This shaft turns 10° when any pole of a 480 V breaker faults, and trips all three. Zero is its axis and the middle pole (mm).

Poles stand 30 apart in channels 24 wide; split bearings of 8.2 bore lie in the walls between. Each pole has a 2 mm steel armature with a neck 8 wide. Its underside lies 2.5 above the axis, and a 2.9 mm thread-cutting screw holds it 4 behind. The plungers pull down 15.1 behind, with 20 N together at 300 A, the highest setting; a short circuit of up to 25 kA pulls harder, until the armatures land on their magnets.

It must press down a latch tail 5.3 behind and 4.2 below, after slight free travel. A setting spring, 6 outside and 4 inside, pushes down with up to 28 N at rest, 9 in front, 32.5 left and 4.5 up. At rest it lies on a case rib 12.5 to 15.5 in front, 38 to 41 left, level with the axis.

Yearly need: 20,000.

The shaft bridges three live phases, so it has to insulate. BMC resists tracking and is compression moulded with the parting on the axis.

A round of 8 mm runs in the 8.2 mm bearings. If one section took the plungers' whole torque at 300 A, it would see 16 × 20 × 15.1 / (π × 8³) = 3 MPa. Bending is greater once the arm lifts off its rib, and most when the left pole faults alone: its plunger must then pull with the whole 20 N, 12 mm outside the bearing's wall. The spring acts 14.5 mm outside it; at 10° the arm has squeezed it 1.5 mm more, at 7.1 N/mm, and its 28 N have grown to 39 N. So the round sees 32 × (39 × 14.5 + 20 × 12) / (π × 8³) = 16 MPa, where BMC bears about 80. Neither sum covers the harder pull of a short circuit; a test at 25 kA must show that the shaft bears it.

Each pole has a pad 14 mm wide with a flat 2.5 mm above the axis for its armature, and a moulded pilot hole for the screw. The underside of the middle pad lies 4 mm below the axis and serves as the heel: it meets the latch's tail after 0.2 mm.

Two collars of 11 mm diameter run 0.3 mm inside the middle channel's walls and stop the shaft from sliding endways.

At the left an arm 4.5 mm thick reaches 15.5 mm forward onto the case's rib. A tapered peg on it, 3.8 mm at its root, centres the setting spring.

The part in build123d (millimetres):

```python
"""Release shaft. It carries an armature over each pole, and none of the load that the latch holds: the heel of its middle pad only presses the latch's tail down."""

from build123d import *

DRAFT = 1
PLAY = 0.2
PILOT = {2.2: 1.7, 2.9: 2.6, 4.2: 3.8}  # in thermosets and glass-filled plastics 0.9 d at the mouth, and 0.85 d at the bottom
BREAKER_POLE = 30
PHASES = [k * BREAKER_POLE for k in (-1, 0, 1)]
BREAKER_SEAM = 38
CHANNEL_W = 24
RELEASE_AT = (-29, BREAKER_SEAM)
RELEASE_D = 8
RELEASE_SCREW_Y = -4
RELEASE_PAD, RELEASE_SEAT = (14, 8.3), 2.5  # each armature lies so high over the axis
RELEASE_ARMATURE_ENDS = (0.5, -19.3)
RELEASE_REST = (12.5, 15.5)
RELEASE_REST_XS = -41, -38  # the arm rests on the case's rib between these x
SETTING_AT = (-32.5, -20)
SETTING_ARM_T = 4.5
SETTING_SPRING_D = 6
STRAP_W = 8


def rects(width, height, at=((0, 0),), r=0):
    with BuildSketch() as sketch:
        with Locations(*at):
            RectangleRounded(width, height, r) if r else Rectangle(width, height)
    return sketch.sketch


def field(xs, ys, r=0):
    """A rectangle between two x and two y."""
    return rects(abs(xs[1] - xs[0]), abs(ys[1] - ys[0]), [(sum(xs) / 2, sum(ys) / 2)], r)


def circles(d, at=((0, 0),)):
    with BuildSketch() as sketch:
        with Locations(*at):
            Circle(d / 2)
    return sketch.sketch


def pad(sketch, span, plane=Plane.XY, draft=0, mode=Mode.ADD):
    """Extrudes a sketch between two heights over a plane; with draft it narrows toward the second."""
    height = span[1] - span[0]
    solids = extrude(sketch, amount=abs(height), dir=(0, 0, 1), mode=Mode.PRIVATE).solids()
    if draft:
        solids = [solid.draft(solid.faces().filter_by(Plane.XY, reverse=True), Plane.XY, draft) for solid in solids]
    place = plane.offset(span[0]).location
    add([place * (solid if height > 0 else solid.mirror(Plane.XY)) for solid in solids], mode=mode)


def cut(sketch, span, plane=Plane.XY, draft=0):
    pad(sketch, span, plane, draft, Mode.SUBTRACT)


def pad_x(sketch, span, draft=0, mode=Mode.ADD):
    """A sketch in y and z, extruded along x."""
    pad(sketch, span, Plane.YZ, draft, mode)


def parted_round(d, span):
    """A round bar along x that is moulded with the parting on z = 0; its ends have draft."""
    with BuildPart() as bar:
        for s in (-1, 1):
            pad(field(span, (-d, d)), (0, s * d), draft=DRAFT)
        pad_x(circles(d), span, mode=Mode.INTERSECT)
    add(bar.part)


r, inside, (w, reach) = RELEASE_D / 2, CHANNEL_W / 2 - 0.3, RELEASE_PAD
seat = SETTING_AT[0], SETTING_AT[1] - RELEASE_AT[0]
with BuildPart() as shaft:
    parted_round(RELEASE_D, (PHASES[0] - w / 2 - 1, PHASES[2] + w / 2 + 1))
    for span in ((-inside, 2 - inside), (inside - 2, inside)):
        parted_round(RELEASE_D + 3, span)
    for end in (RELEASE_SEAT, -r):
        pad(rects(w, reach, [(x, -reach / 2) for x in PHASES]), (0, end), draft=DRAFT)
    cut(rects(STRAP_W + 2 * PLAY, 2 * r, [(x, RELEASE_ARMATURE_ENDS[0] + PLAY - r) for x in PHASES]), (RELEASE_SEAT, r), draft=-DRAFT)
    cut(circles(PILOT[2.9], [(x, RELEASE_SCREW_Y) for x in PHASES]), (RELEASE_SEAT, -r), draft=0.5)
    pad(field((RELEASE_REST_XS[0], seat[0] + 4.5), (r / 2, RELEASE_REST[1]), 1), (0, SETTING_ARM_T), draft=DRAFT)
    pad(circles(SETTING_SPRING_D - 2.2, [seat]), (SETTING_ARM_T, SETTING_ARM_T + 3), draft=10)

result = shaft.part
```
